Left half of the lift gearbox housing on a toy forklift. In mm: x rearward, z up from the floor under the front axle, y outward from the joint with the right half.
- Output shaft: (−4, 68), in a 6 mm bush, flange inside at y 12.2 to 13. Its 50-tooth gear is 20.5 across. A hub turns outside from y 15.3, radius 12.3.
- Gear pins, 1.5 mm: (3.7, 58.9) and (11.5, 65). The first gear ends 2.6 beyond the joint and takes 8 N at its teeth; the second ends at y 2.
- Motor 20.1 wide, 15.1 high, 25 long: axis z 54.5, front x 20.3.
- Chassis roof: top z 44, 2 thick; slot x 17 to 24, half-width 4.1; screw 2.3 at x 60.5. The box may slide 3.5 forward into place.
- Mast screw, 2.3: (1.2, 89.3), clamping against y 17. The mast also stands on the box with two feet, at (−11, 82.3) and (15.5, 76), out to y 6.5.
- Pegs, 2.7: (30, 71.7), (41, 71.7).
- Right half: screws at (51.9, 59.6), (4.3, 80), each in a 4 mm spigot that reaches over the joint to y 0.7.
- Motor lead: two 1 mm wires, one in each half at y 1, down through the floor at x 49.5 and a second roof slot, x 47 to 55.5, to a plug inside the chassis.

Split along the middle, the box lets gears, shaft and motor be laid into one half before the other closes over them. It is injection moulded in ABS, parted at the joint, with 2 mm walls that thin to 1.6 mm round the nose.

The first gear ends beyond the joint, so its pin's post has to cross it: 15.4 mm long and only 3.7 mm thick. The teeth's 8 N would bend that, so two ribs brace it, one from the floor and one from the front wall. Four cross ribs cradle the motor.

A hook under the front goes through the chassis slot and catches under the 2 mm roof as the box slides forward; one screw through the rear tab then holds it. The fixing needs no reach from inside the chassis, but the motor's lead does: it is plugged in there before the chassis is closed.

A lug above the nose takes the mast screw. Its round pad stands out to y 17, where the mast clamps. Two screw wells sink the heads of the closing screws.

The part in build123d (millimetres):

```python
"""Left tool shell. Its x and y here are the brief's x and z; its z is the brief's y, outward from the joint."""

import math
from build123d import *

DRAFT, FULL_DRAFT = 0.6, 1
NO_DRAFT_TO = 3.01  # walls up to this height stand square
WALL = 2
RIB = 1.6
LEAD_IN = 0.3
PEG_HOLE = 2.82
PEG_GRIP = 7.25
BARB_ROOM = 3.56
PILOT = 1.8
SCREW_HOLE = 2.5
SCREW_WELL = 4.8
SCREW_BOSS = 4.6
WELL_TUBE = 7
LONG_SCREW = 8
TIP_ROOM = 0.5  # between turning teeth and what they pass
BUSH_D = 6
LEFT, RIGHT = SIDES = -1, 1
DRUM_R = 13.7
SPROCKET = (-4, 68, DRUM_R)
PEDESTAL_Z = 44
MODULE = 0.5
PINION_TEETH = 10
MOTOR_D = 20.1
MOTOR_FLATS = 15.1
MOTOR_L = 25
MOTOR_BOSS, MOTOR_REAR_BOSS = (6.15, 1.7), (10, 2.3)
WIRE_D = 1
TOOL_Y, TOOL_NOSE_R = 15, 12.3
TOOL_OUTLINE = [(-7, 57), (-3, PEDESTAL_Z), (53.6, PEDESTAL_Z), (56.8, 63.3), (45, 65.3), (45, 75), (12, 75), (8, 84.5), (-3, 84.5), (-5, 76)]
TOOL_ROOF = [(14, 60), (50, 58), (54.5, 64.3), (49, 76), (14, 76)]
TOOL_CAB = [(-15.3, 70), (1, 70), (1, 82.3), (-12.5, 82.3), (-14.6, 81)]
TOOL_LUG = [(-2.8, 83.5), (7.6, 83.5), (7.6, 85.2), (3.7, 93), (-1.3, 93), (-2.8, 85.2)]
TOOL_SCREWS, TOOL_SOCKETS = [(51.9, 59.6), (4.3, 80)], [(30, 71.7), (41, 71.7)]
TOOL_HOOK_X, TOOL_TAB_X, TOOL_TAB_T, TOOL_LEAD_X, TOOL_FOOT_Y = 17, 60.5, 3, 49.5, 4
MAST_SCREW, MAST_POST_Y = (1.2, 89.3), 17
FINE_MODULE, WORM_WHEEL_TEETH, LIFT_TEETH, CLUTCH_TEETH = 0.4, 30, 40, 50
WORM_D = 6
LIFT_GEAR_WAY, WORM_WHEEL_WAY = -50, 38
MESH_IN = 0.06  # the pins stand so much closer, as the play in the bores lets the gears part
LIFT_GEAR = Vector(SPROCKET[:2]) + Vector(FINE_MODULE * (PINION_TEETH + CLUTCH_TEETH) / 2 - MESH_IN, 0).rotate(Axis.Z, LIFT_GEAR_WAY)
WORM_WHEEL = LIFT_GEAR + Vector(FINE_MODULE * (PINION_TEETH + LIFT_TEETH) / 2 - MESH_IN, 0).rotate(Axis.Z, WORM_WHEEL_WAY)
LIFT_MOTOR_X, LIFT_MOTOR_Z = 20.3, WORM_WHEEL.Y - (MODULE * WORM_WHEEL_TEETH + WORM_D) / 2
TOOL_GEAR_Y = (-2, 12)
WORM_WHEEL_W = 3
LIFT_PINION_Y = (2.6, 9.2)
FINE_PIN = 1.5
FINE_PIN_END = 14
LIFT_PIN_L = 16
WORM_PIN_L = 20
END_PLAY = 0.2


def outline(points):
    """A closed outline; a third number rounds that corner."""
    corners = []
    for before, point, after in zip(points[-1:] + points[:-1], points, points[1:] + points[:1]):
        at = Vector(point[:2])
        back, on = (Vector(before[:2]) - at).normalized(), (Vector(after[:2]) - at).normalized()
        if len(point) > 2 and point[2]:
            half = math.radians(back.get_angle(on)) / 2
            reach, rise = point[2] / math.tan(half), point[2] / math.sin(half) - point[2]
            corners.append([at + back * reach, at + (back + on).normalized() * rise, at + on * reach])
        else:
            corners.append([at])
    return closed(corners)


def closed(corners):
    """A face through points and three-point arcs, joined by lines."""
    edges = []
    for corner, following in zip(corners, corners[1:] + corners[:1]):
        if len(corner) == 3:
            edges.append(Edge.make_three_point_arc(*corner))
        if (corner[-1] - following[0]).length > 1e-6:
            edges.append(Edge.make_line(corner[-1], following[0]))
    face = Face(Wire(edges))
    return Sketch([face if face.normal_at().Z > 0 else -face])


def rect(x0, x1, y0, y1, r=0):
    return outline([(x0, y0, r), (x1, y0, r), (x1, y1, r), (x0, y1, r)])


def pad(at, w, h, r=0):
    return rect(at[0] - w / 2, at[0] + w / 2, at[1] - h / 2, at[1] + h / 2, r)


def polar(r, angle, at=(0, 0)):
    x, y, *_ = at
    return Vector(x + r * math.cos(math.radians(angle)), y + r * math.sin(math.radians(angle)))


def disc(at, d):
    return Sketch([Face(Wire.make_circle(d / 2, Plane(polar(0, 0, at))))])


def inset(sketch, by):
    with BuildSketch() as smaller:
        add(sketch)
        offset(amount=-by)
    return smaller.sketch


def prism(sketch, z0, z1, draft=None):
    """The sketch, full size at z0, leaning in toward z1 by the draft."""
    draft = (DRAFT if abs(z1 - z0) > NO_DRAFT_TO else 0) if draft is None else draft
    solids = []
    for face in sketch.faces():
        solid = Solid.extrude(face.moved(Location((0, 0, z0))), (0, 0, z1 - z0))
        if draft:
            sides = [f for f in solid.faces() if abs(f.normal_at().Z) < 0.5]
            solid = solid.draft(sides, Plane((0, 0, z0), z_dir=(0, 0, z1 - z0)), draft)
        solids.append(solid)
    return Part(solids)


def boss(sketch, z0, z1, draft=None):
    add(prism(sketch, z0, z1, draft))


def pocket(sketch, z0, z1, draft=None):
    add(prism(sketch, z0, z1, draft), mode=Mode.SUBTRACT)


def turned(profile, at=(0, 0)):
    """A round solid from (radius, z) points."""
    section = outline(profile).faces()[0].moved(Location(Plane.XZ))
    return Solid.revolve(section, 360, Axis.Z).moved(Location(polar(0, 0, at)))


def taper(z0, z1):
    """What the draft takes off a radius between these heights."""
    return abs(z1 - z0) * math.tan(math.radians(DRAFT)) if abs(z1 - z0) > NO_DRAFT_TO else 0


def peg_hole(at, z0, z1, open_to=None):
    """Its hole from z0 to the shoulder at z1, and the room for its barbs, cored from the far side."""
    bore(at, PEG_HOLE + 2 * taper(z0, z1), z0, z1)
    if open_to is not None:
        pocket(disc(at, BARB_ROOM), z1, open_to, -DRAFT)


def bore(at, d, z0, z1, lead=LEAD_IN, straight=False):
    """A cored hole with a lead-in at z0. Only the seats of steel pins are straight."""
    end = d / 2 - (0 if straight else taper(z0, z1))
    add(turned([(0, z0), (d / 2 + lead, z0), (d / 2, z0 + math.copysign(lead, z1 - z0)), (end, z1), (0, z1)], at), mode=Mode.SUBTRACT)


def across(sketch, y0, y1):
    """A sketch in x and z, drawn out from y0 to y1."""
    return prism(sketch, -y0, -y1, 0).moved(Location(Plane.XZ))


def along(sketch, x0, x1):
    """A sketch in y and z, drawn out from x0 to x1."""
    return prism(sketch, x0, x1, 0).moved(Location(Plane.YZ))


side = LEFT

inner = TOOL_Y - WALL
motor_y = LIFT_MOTOR_Z - MOTOR_FLATS / 2, LIFT_MOTOR_Z + MOTOR_FLATS / 2
with BuildPart() as shell:
    boss(outline(TOOL_OUTLINE) + disc(SPROCKET, 2 * TOOL_NOSE_R), 0, TOOL_Y)
    boss(outline(TOOL_ROOF), 0, 10)
    boss(outline(TOOL_CAB), 0, 7.5)
    boss(outline(TOOL_LUG), TOOL_Y - 3, TOOL_Y)
    boss(outline(TOOL_LUG) & rect(-5, 10, 80, 85.2), TOOL_Y - 3, 0)
    boss(disc(MAST_SCREW, SCREW_BOSS + 0.2), TOOL_Y - 3, 0)
    boss(rect(MAST_SCREW[0] - 1.2, MAST_SCREW[0] + 1.2, 85, MAST_SCREW[1]), TOOL_Y - 3, 6)  # gusset
    boss(disc(MAST_SCREW, 6.1), TOOL_Y, MAST_POST_Y, FULL_DRAFT)
    pocket(inset(outline(TOOL_OUTLINE), WALL) + disc(SPROCKET, 2 * (TOOL_NOSE_R - RIB)) + rect(-4, 6, 58, 78), 0, inner)
    pocket(inset(outline(TOOL_ROOF), WALL), 0, 8)
    pocket(inset(outline(TOOL_CAB), RIB), 0, 5.7)
    pocket(disc(WORM_WHEEL, MODULE * (WORM_WHEEL_TEETH + 2) + 2 * TIP_ROOM), 0, WORM_WHEEL_W / 2 + END_PLAY + TIP_ROOM)  # the roof is relieved over the worm wheel
    for z in (48, 51.5, 55):
        pocket(pad((47.3, z), 4.6, 1.6), TOOL_Y, TOOL_Y - 0.7)
    for at in TOOL_SOCKETS:
        boss(disc(at, 5.4), TOOL_Y, TOOL_Y + 0.5)
        boss(disc(at, 5.4), inner, TOOL_Y + 0.5 - PEG_GRIP)
        peg_hole(at, TOOL_Y + 0.5, TOOL_Y + 0.5 - PEG_GRIP, 6)
    bore(MAST_SCREW, PILOT, MAST_POST_Y, MAST_POST_Y - LONG_SCREW)
    bore(MAST_SCREW, 2, 0, 7.6)
    bore(SPROCKET, BUSH_D + 0.05, inner, TOOL_Y, 0.2)
    # Hook and tab for the pedestal
    hook, under = TOOL_HOOK_X + 0.1, PEDESTAL_Z - WALL - 0.15
    boss(outline([(hook, PEDESTAL_Z + 1), (hook, under), (hook - 2, under), (hook - 2.6, under - 0.6), (hook - 2.6, under - 1.8), (hook + 2.6, under - 1.8), (hook + 2.6, PEDESTAL_Z + 1)]), 0, TOOL_FOOT_Y)
    boss(rect(52.6, TOOL_TAB_X + 3.5, PEDESTAL_Z, PEDESTAL_Z + TOOL_TAB_T), 0, TOOL_FOOT_Y)
    add(across(disc((TOOL_TAB_X, 0), SCREW_HOLE), PEDESTAL_Z - 1, PEDESTAL_Z + TOOL_TAB_T + 1), mode=Mode.SUBTRACT)
    pocket(pad((TOOL_LEAD_X, PEDESTAL_Z + WALL / 2), WIRE_D, WALL + 0.8), 0, 1.8)  # grips the lead
    # Motor cradle and gear pins
    for x, top in ((LIFT_MOTOR_X - 0.85, LIFT_MOTOR_Z + 4.6), (LIFT_MOTOR_X + 5, motor_y[1] + 2), (LIFT_MOTOR_X + 17, motor_y[1] + 2), (LIFT_MOTOR_X + MOTOR_L + 0.85, LIFT_MOTOR_Z + 3.5)):
        boss(rect(x - RIB / 2, x + RIB / 2, PEDESTAL_Z + 1, top), inner + 0.5, 0)
    axis = (LIFT_MOTOR_Z, 0)
    add(along(disc(axis, MOTOR_D + 0.2) & pad(axis, MOTOR_FLATS + 0.2, 30), LIFT_MOTOR_X + 2, LIFT_MOTOR_X + MOTOR_L - 2), mode=Mode.SUBTRACT)
    add(along(disc(axis, MOTOR_BOSS[0] + 0.1), LIFT_MOTOR_X - 2, LIFT_MOTOR_X), mode=Mode.SUBTRACT)
    add(along(disc(axis, MOTOR_REAR_BOSS[0] + 0.1), LIFT_MOTOR_X + MOTOR_L, LIFT_MOTOR_X + MOTOR_L + 2), mode=Mode.SUBTRACT)
    if side == LEFT:  # two ribs hold the lift gear's long post against the teeth's force
        x, z = LIFT_GEAR.X, LIFT_GEAR.Y
        boss(rect(x - RIB / 2, x + RIB / 2, PEDESTAL_Z + 1, z), inner + 0.5, 0)
        boss(outline([(x + 0.4, z - 0.7), (x - 0.4, z + 0.7), (-5.2, 54.5), (-4.4, 53.1)]), inner + 0.5, 0)
    for at, d, left_end, pin in ((LIFT_GEAR, 3.7, END_PLAY - LIFT_PINION_Y[0], LIFT_PIN_L), (WORM_WHEEL, 4, END_PLAY - TOOL_GEAR_Y[0], WORM_PIN_L)):
        end, floor = (left_end, pin - FINE_PIN_END) if side == LEFT else (TOOL_GEAR_Y[1] + END_PLAY, FINE_PIN_END)
        boss(disc(at, d), inner, end)
        bore(at, FINE_PIN + 0.05, end, floor + 0.05, 0.15, straight=True)
    for at in TOOL_SCREWS:
        boss(disc(at, WELL_TUBE + 0.2), inner + 0.5, 0)
        if side == LEFT:
            pocket(disc(at, SCREW_WELL + 0.2), TOOL_Y, WALL + 0.6)
            pocket(disc(at, SCREW_HOLE), WALL + 0.6, 0)
            bore(at, 4.15, 0, 0.9, 0.2)
        else:
            pocket(disc(at, SCREW_WELL + 0.2), TOOL_Y, 8.4)
            boss(disc(at, 4), 0, -0.7)
            bore(at, PILOT, -0.7, 6.6)

result = shell.part
```
